Each corner of a 4.4 kg floating window sits in a shoe, and one retainer per corner keeps that shoe in an oven door. Heights are from the door's inner face. The shoe is 38 mm long, 15 mm deep and 15.7 mm thick, with the two long edges of its back chamfered 1.2 mm, and its underside rests at 10.3 mm; it must slide 3.5 mm towards the door and be stopped after 3 mm the other way. A peg of 4 mm diameter stands 2 mm out of the middle of its back. That back face lies 14.25 mm from a line through two M4 studs in the door, 18 mm apart. The cabinet front stands 33.5 mm from the door's inner face. The window hangs on its two lower corners, whose retainers face it at 45 degrees, so each takes 30 N, at up to 220 °C. Glass varies in size, so the position must be adjustable. The maker needs 1,200 a year.

One Z of 1.5 mm 304 stainless, laser-cut and folded, does all three jobs: foot on the door, web behind the shoe, lip over it. The lip's underside is at 10.3 + 15.7 + 3 = 29 mm, which gives the 3 mm of travel, and its top at 30.5 mm clears the cabinet. It reaches nearly 10 mm over the 15 mm shoe.

The web guides the shoe's back. Its slot is 5 mm wide and 11.5 mm long, so the peg runs the full 6.5 mm with 0.5 mm to spare at each side and end.

With the shoe fully forward, the 30 N acts about 21 mm up the web. On a width of 36 mm that is 30 × 21 / (36 × 1.5² / 6) = 47 MPa at the foot, well below yield at this temperature.

The foot's two slots, 4.8 by 9.8 mm, let the fitter set the web 0.25 mm behind the shoe before tightening.

The part in build123d (millimetres):

```python
"""Pane retainer."""

from build123d import *

FRAME_T = 1.5
CLEAR = 4.8
GASKET_H = 9
INNER_X = -35
PANE_T = 12.7
SHOE_WALL = 1.5
PEG_D = 4
FLOAT_IN = 3
FLOAT_OUT = 3.5
RETAINER_STUDS = [(-9, 14), (9, 14)]
PANE_X = -GASKET_H - PANE_T / 2
SHOE_T = PANE_T + 2 * SHOE_WALL
SPRING_L = PANE_X - SHOE_T / 2 - INNER_X - FRAME_T
CUT = Mode.SUBTRACT


def folded(t, *corners, radius=None):
    """Section of folded sheet, which lies to the left of a line through the corners; inside radius t unless given."""
    radius = radius or t
    with BuildSketch() as section:
        with BuildLine():
            Polyline(*corners)
            offset(amount=t, side=Side.LEFT, kind=Kind.INTERSECTION)
        make_face()
        for before, corner, after in zip(corners, map(Vector, corners[1:]), corners[2:]):
            left = (corner - before).cross(Vector(after) - corner).Z > 0
            near, far = section.vertices().sort_by_distance(corner)[:2]
            fillet(near, radius + t if left else radius)
            fillet(section.vertices().sort_by_distance(far)[0], radius if left else radius + t)
    return section.sketch


top = SPRING_L + SHOE_T + FLOAT_IN
with BuildPart() as p:
    with BuildSketch(Plane.YZ):
        add(folded(FRAME_T, (-10, top), (0, top), (0, 0), (24, 0)))
    extrude(amount=18, both=True)
    with BuildSketch(), Locations(RETAINER_STUDS):  # it is set to the pane with a feeler
        SlotCenterToCenter(5, CLEAR, rotation=90)
    extrude(amount=FRAME_T, mode=CUT)
    with BuildSketch(Plane.XZ), Locations((0, SPRING_L + (SHOE_T + FLOAT_IN - FLOAT_OUT) / 2)):
        SlotCenterToCenter(FLOAT_IN + FLOAT_OUT, PEG_D + 1, rotation=90)
    extrude(amount=-FRAME_T, mode=CUT)

result = p.part
```
